We need the on/off button for the top of a small toy drone, 200,000 a year. Take the circuit board's upper face as z = 0. A tactile switch stands there. Its round stem is 3.4 mm in diameter, ends at z = 9.5 and travels 0.25 mm. The stem is all that carries the button.

Above it is the drone's cover, 1.2 mm thick, with its outer face at about z = 15. Its opening is 11.2 x 8.4 mm with 3.3 mm corners, centred on the stem. The button goes on from above before the cover is fitted. It must then stay captive, even if the drone is dropped upside down. A child's finger should find it without looking, and it must not rub in the opening. Expect hard presses of about 15 N, indoors and out.

The button has to bridge the gap from the stem's end at z = 9.5 to just above the cover, and it must not fall out. I mould it in ABS as one hollow cap.

The cap is 10.6 x 7.8 mm, which leaves 0.3 mm all round in the opening. Its top is at z = 15.4, about 0.4 mm proud, with a shallow dish 5 mm across for the finger. Below the cover a flange of 12.6 x 9.8 mm reaches 0.7 mm past the opening on each side, so the button stays captive even if its grip on the stem slips.

A central boss, 6 mm in diameter, reaches down and grips the last 2.5 mm of the stem. Its socket is eight-sided and up to 0.09 mm tight across the flats. The flats give way to the round stem, so the press fit tolerates some spread in size. The stem bottoms in the socket, so a hard press goes straight into it. The rest of the cap is cored out to 1.2 mm walls to limit sink marks, but the boss is wider than the 5.4 mm core and runs into the cap's two long walls. From the boss's 2.6 mm bore outward the plastic there is 2.6 mm thick, and 3.6 mm at the flange, so sink marks can still show on the top near the middle of each long side. A matt texture in the mould hides slight ones.

The part in CadQuery (millimetres):

```python
"""Power button."""

from math import cos, pi, radians, sin, tan
import cadquery as cq

WALL = 1.2
DRAFT = 0.6
CRUSH = 0.045
BUTTON_Z = 53.4
BUTTON_W = 10.6
BUTTON_L = 7.8
BUTTON_H = 2.6
BUTTON_R = 3
SWITCH_H = 9.5
STEM_D = 3.4
BOARD_T = 1.0
BOARD_Z = 37


def lean(height, draft=DRAFT):
    return abs(height) * tan(radians(draft))


def polar(r, angle, about=(0, 0)):
    return about[0] + r * cos(radians(angle)), about[1] + r * sin(radians(angle))


def crush_seat(d, crush=CRUSH):
    """An eight-sided hole whose flats give way to a round part of diameter d."""
    return [polar((d / 2 - crush) / cos(pi / 8), 22.5 + 45 * k) for k in range(8)]


def rounded(w, l, r):
    """A rectangle with round corners."""
    return cq.Sketch().rect(w, l).vertices().fillet(r)


def drafted_block(w, l, r, z, height):
    """A rounded block hanging from z, widening downward by the draft."""
    grow = lean(height)
    top = rounded(w, l, r).moved(cq.Location(cq.Vector(0, 0, z)))
    bottom = rounded(w + 2 * grow, l + 2 * grow, r + grow).moved(cq.Location(cq.Vector(0, 0, z - height)))
    return cq.Workplane("XY").placeSketch(bottom, top).loft(ruled=True)


def boss(d, z0, z1, draft=DRAFT):
    """A round boss or core pin of diameter d at z0, narrowing toward z1 by the draft."""
    r, height = d / 2, abs(z1 - z0)
    pin = cq.Solid.makeCone(r, r - lean(height, draft), height, cq.Vector(0, 0, z0), cq.Vector(0, 0, z1 - z0))
    return cq.Workplane(obj=pin)


def make_power_button():
    """A cap that is pressed on the switch's stem. Its top is on z = 0."""
    seat = BOARD_Z + BOARD_T + SWITCH_H - BUTTON_Z
    button = drafted_block(BUTTON_W, BUTTON_L, BUTTON_R, 0, BUTTON_H).faces(">Z").edges().fillet(0.4)
    flange = (  # a flange keeps it under the cover
        cq.Workplane("XY", origin=(0, 0, -BUTTON_H - WALL))
        .placeSketch(rounded(BUTTON_W + 2, BUTTON_L + 2, BUTTON_R + 1))
        .extrude(WALL)
    )
    pocket = drafted_block(BUTTON_W - 2 * WALL, BUTTON_L - 2 * WALL, BUTTON_R - WALL, -WALL, 3)
    stem_hole = (
        cq.Workplane("XY", origin=(0, 0, seat - 2.5))
        .polyline(crush_seat(STEM_D + 2 * lean(2.5, 0.5)))
        .close()
        .workplane(offset=2.5)
        .polyline(crush_seat(STEM_D))
        .close()
        .loft(ruled=True)
    )
    return (
        button.union(flange)
        .cut(pocket)
        .union(boss(6, -1, seat - 2.5))
        .cut(stem_hole)
        .cut(boss(2.6, seat, -1.2))
        .cut(boss(5, 0, -0.25, 60))  # finger dish
    )


result = make_power_button()
```
